- Joins a fan's internal lead to the installer's wire, end to end, in one pole of a 24 V terminal block. Each wire needs its own screw, so that one can be changed without loosening the other.
- Wires: the lead has a 1.3 or 1.5 mm ferrule, 6 mm long, and enters from the front. The supply wire enters from behind: 0.5 to 2.5 mm², bare or in a ferrule of up to about 2.5 mm.
- Seat: a plastic pocket 10 mm deep, 5.3 x 8.3 mm at its mouth and 5.1 x 8.1 mm at its bottom. The cover stops the clamp 10.1 mm from the bottom, which is the front datum. The pocket's upper wall reaches 1.1 mm above the clamp and has a slit about 3 mm wide for the screws, whose heads stay outside.
- The wires' axis lies 1.3 mm below the pocket's centre.
- Screws: M2.5 x 8, flat point 1.5 mm across, 4.5 mm heads, driven from above on the pocket's centre plane. The cover's opening ends 9.1 mm from the datum, and its edge must keep the rear screw in.
- Current: 0.66 A running; the cabinet's fuse is 4 A at most.
- Cabinet air, up to 55 °C.
- 90,000 a year.

One block has to grip anything from a bare 0.5 mm² wire, 0.8 mm thick, to a 2.5 mm ferrule. The bore is 3.2 mm, wider than the M2.5 screws, so their points run down to 0.2 mm from its floor and still catch the thinnest wire.

The block is 5 x 8 x 10 mm and slips into the pocket. With the bore 1.3 mm below centre, 3.7 mm of brass stays above it for the threads, or eight turns at 0.45 mm pitch. Below the bore 1.1 mm remains.

The screws stand 4.8 mm apart, which leaves 0.3 mm between their heads. The rear head reaches 9.65 mm from the front, 0.55 mm past the end of the cover's opening, so it can't fall out.

Brass C360 conducts well and drills and taps quickly, which counts at 90,000 a year. Flat bar already has the section, so each clamp is sawn to length, drilled and tapped in a jig, then nickel plated against tarnish. Current doesn't set the size: 4 A over more than 20 mm² is under 0.2 A/mm².

CAD program (build123d, mm):

```python
"""Terminal clamp, drawn about its own centre: the front end is at z = -5, and the screws come in from +y.
CLAMP_Y and WIRE_Y are counted from the terminal block's centre. The wire's hole is wider than the screws, so that they run down to 0.2 from its floor."""

from build123d import *

CLAMP_W, CLAMP_H, CLAMP_LENGTH, CLAMP_Y, WIRE_HOLE, WIRE_Y = 5, 8, 10, -1.5, 3.2, -2.8  # for wire of 0.5 to 2.5 mm2, bare or in ferrules
CLAMP_THREAD = 2.5
CLAMP_PITCH = 4.8

with BuildPart() as clamp:
    Box(CLAMP_W, CLAMP_H, CLAMP_LENGTH)
    with Locations((0, WIRE_Y - CLAMP_Y)):
        Hole(WIRE_HOLE / 2)
    with Locations(Plane.ZX.offset(CLAMP_H / 2)), GridLocations(CLAMP_PITCH, 0, 2, 1):
        Hole(CLAMP_THREAD / 2, CLAMP_H / 2 + CLAMP_Y - WIRE_Y)

result = clamp.part
```
